- Job: set the angle of a motor's rear cover on its base. The four cover screws repeat every 90°, but the cover's plug opening fits the sockets in one position only.
- Position: radial, centred on the seam between the two parts. It is half in each at the rim; inside radius 38.3 mm the joint steps 1 mm into the base, which holds only 1.75 mm of the pin's height there.
- Seats: 5.6 mm wide in both parts, with a round inner end reaching in to radius 33.9 mm from the motor's axis.
- The pin stays in the base; the cover slides on and off along the axis.
- Outside: the rim is a 79 mm cylinder. The outer end is visible and must not stand proud of it.
- Load: hand force while the cover is closed. The screws carry the rest.
- Indoors, handled at service; 1,500 a year.

A key seated in both parts lets the cover on in one position only. It stays bare and visible, so I use 303 stainless, which turns cleanly and needs no paint. It is turned on the bar, parted off, faced and passivated.

The diameter is 5.5 mm, 0.1 mm under the seats. The base's seat is open towards the cover and cannot grip the pin, so the pin is bonded there; the cover's seat stays free of adhesive. The inner end is a full hemisphere, matching the round-ended seats. With a 2.7 mm shank the pin is 5.45 mm long and stops 0.05 mm short of the seat's end when its outer face lies at radius 39.4 mm.

That radius comes from the curved rim. At the pin's sides, 2.75 mm off centre, the 39.5 mm rim has fallen back to 39.4 mm. A flat end there is flush at its sides and 0.1 mm deep in the middle. A 0.2 mm chamfer breaks the visible edge.

The model, in build123d:

```python
"""Side pin. Its outer face is on z = 0, at radius PIN_FACE_R from the motor's axis; +Z points inward to that axis."""

from build123d import *

SEAM_EDGE = 0.1
PIN_D = 5.5
PIN_FACE_R = 39.4
PIN_NOSE_R = 36.7  # centre of its round nose
ON_FLOOR = (Align.CENTER, Align.CENTER, Align.MIN)

shank = PIN_FACE_R - PIN_NOSE_R
with BuildPart() as pin:
    Cylinder(PIN_D / 2, shank, align=ON_FLOOR)
    chamfer(pin.edges().sort_by(Axis.Z)[0], 2 * SEAM_EDGE)
    with Locations((0, 0, shank)):
        Sphere(PIN_D / 2, arc_size1=0, align=ON_FLOOR)

result = pin.part
```
